We need a crossbeam for an underwater suction carriage. It joins two side plates, whose inner faces lie at y = ±359 mm, and carries what hangs between them. Datum: the pump's axis, at the top of the volute; x aft, z up.

- Pump: volute below, motor base above with a 106 mm flange; 50 mm spigot; four M5 screws at 45° on a 47 mm radius.
- Four pipe clamps below: M8, x = −112, y = ±118 and ±259, up to 100 N each.
- The hood's batten rests at x = −191, z = 32, falling 4° toward the nose (−x). M4 screws enter from below at y = ±53 and ±302.
- Zinc anode below: M6, x = −146, y = 188.5.
- Rope lug, welded on top: x = −145, y = 0, pulling up with 200 N.

The water is chlorinated and slightly salty. 30 a year.

The beam has to bridge 718 mm and offer two levels: one for pump and clamps, one about 30 mm higher for the hood. A Z section gives both in one piece of sheet.

I use 3 mm 316, which stands this water and welds to the side plates. It is laser-cut and bent, so 30 a year need no tool. A flat strip 80 mm wide would see 200 × 718 / 4 / 120 mm³ = 300 MPa under the rope's pull. The web and upper flange make the section about 33 mm deep and bring that far down.

The upper flange is bent to the batten's 4°. A tongue with a 58 mm radius reaches aft under the pump and supports its whole 106 mm flange. Its roots have 10 mm radii, so that no sharp corner lies where the pump's weight bends it. The pump's opening is 50.5 mm, to locate the spigot. The anode's hole is 8.7 mm, for a clinch nut.

The part in CadQuery (millimetres):

```python
"""Deck beam. A Z that carries the pipes, the wedge (the brief's hood) and, on its tongue, the pump; about the pump's axis, at the top of the volute.
The constants have another origin: there the pump's axis lies at x = -690 and the top of the volute at z = 123."""

from math import cos, radians, sin, tan
import cadquery as cq

CLEAR = {3: 3.4, 4: 4.5, 5: 5.5, 6: 6.6, 8: 9, 10: 10.5}  # clearance holes
CLINCH_M6 = (6, 8.7, 11, 4)  # thread, shank, body, height
SHEET = 3  # the carriage's stainless sheet
WEDGE_REAR, WEDGE_EDGE, WEDGE_TILT = -779, 68, 4  # the lower edge, which rises toward the nose
WEDGE_HEIGHT = 108
WEDGE_SLOPE = 4
WEDGE_WALL = 3
SIDE = 359  # inside of the side plates
DECK_BEAM, TOP_FLANGE = (-782, -862), 32  # free edge and web
BATTEN, WEDGE_SCREW_Y = (24, 680, 10), (-302, -53, 53, 302)  # bonded under the wedge
ANODE_AT = (-836, 188.5)
PIPE_Z = 90
BRANCHES = (-259, -118, 118, 259)
CLIP_X, DECK_PLATE_Z, TONGUE = -802, PIPE_Z + 33, 58
CLIP_THREAD = 8
PUMP_X = -690
PUMP_SCREW_R = 47
PUMP_SPIGOT = 50
PUMP_SCREWS = [(PUMP_SCREW_R * cos(radians(a)), PUMP_SCREW_R * sin(radians(a))) for a in range(45, 360, 90)]


def slope(angle):
    return tan(radians(angle))


def wedge_z(x, inward=0):
    """The height of the wedge's top."""
    rear_x = WEDGE_REAR + WEDGE_HEIGHT * sin(radians(WEDGE_TILT))
    rear_z = WEDGE_EDGE + WEDGE_HEIGHT * cos(radians(WEDGE_TILT))
    return rear_z + (x - rear_x) * slope(WEDGE_SLOPE) - inward / cos(radians(WEDGE_SLOPE))


UNDER_WEDGE = WEDGE_WALL + BATTEN[2] + SHEET  # from the wedge's top to the underside of the beams' flanges

(edge, web), end = DECK_BEAM, DECK_BEAM[1] - TOP_FLANGE
end_top = end - SHEET * sin(radians(WEDGE_SLOPE))  # the flange's end is square to its slope
line = [
    (end, wedge_z(end, UNDER_WEDGE)),
    (web, wedge_z(web, UNDER_WEDGE)),
    (web, DECK_PLATE_Z),
    (edge, DECK_PLATE_Z),
    (edge, DECK_PLATE_Z + SHEET),
    (web + SHEET, DECK_PLATE_Z + SHEET),
    (web + SHEET, wedge_z(web + SHEET, UNDER_WEDGE - SHEET)),
    (end_top, wedge_z(end_top, UNDER_WEDGE - SHEET)),
]
section = [(x - PUMP_X, z - DECK_PLATE_Z) for x, z in line]

# the Z, bent with an inner radius of one thickness
beam = cq.Workplane("XZ").polyline(section).close().extrude(SIDE, both=True)
for corner, radius in ((1, SHEET), (6, 2 * SHEET), (5, SHEET), (2, 2 * SHEET)):
    x, z = section[corner]
    beam = beam.edges(cq.selectors.NearestToPointSelector((x, 0, z))).fillet(radius)

# the tongue
tongue = (
    cq.Workplane("XY")
    .moveTo(edge - PUMP_X, -TONGUE)
    .lineTo(0, -TONGUE)
    .threePointArc((TONGUE, 0), (0, TONGUE))
    .lineTo(edge - PUMP_X, TONGUE)
    .close()
    .extrude(SHEET)
)
beam = (
    beam.union(tongue)
    .edges("|Z")
    .filter(lambda e: abs(abs(e.Center().y) - TONGUE) < 0.1 and e.Center().x < -1)
    .fillet(10)
)

# holes in the deck plate and the tongue
plate_top = cq.Workplane("XY", origin=(0, 0, SHEET))
for spots, d in (
    ([(0, 0)], PUMP_SPIGOT + 0.5),
    (PUMP_SCREWS, CLEAR[5]),
    ([(CLIP_X - PUMP_X, y) for y in BRANCHES], CLEAR[CLIP_THREAD]),
    ([(ANODE_AT[0] - PUMP_X, ANODE_AT[1])], CLINCH_M6[1]),
):
    beam = beam.copyWorkplane(plate_top).pushPoints(spots).hole(d, SHEET)

# the wedge's screws, square to its top
screw_x = web - 20
wedge_top = cq.Workplane(
    cq.Plane(
        origin=(screw_x - PUMP_X, 0, wedge_z(screw_x) - DECK_PLATE_Z),
        xDir=(cos(radians(WEDGE_SLOPE)), 0, sin(radians(WEDGE_SLOPE))),
        normal=(-sin(radians(WEDGE_SLOPE)), 0, cos(radians(WEDGE_SLOPE))),
    )
)
beam = (
    beam.copyWorkplane(wedge_top)
    .pushPoints([(0, y) for y in WEDGE_SCREW_Y])
    .hole(CLEAR[4], UNDER_WEDGE + SHEET)
)

result = beam
```
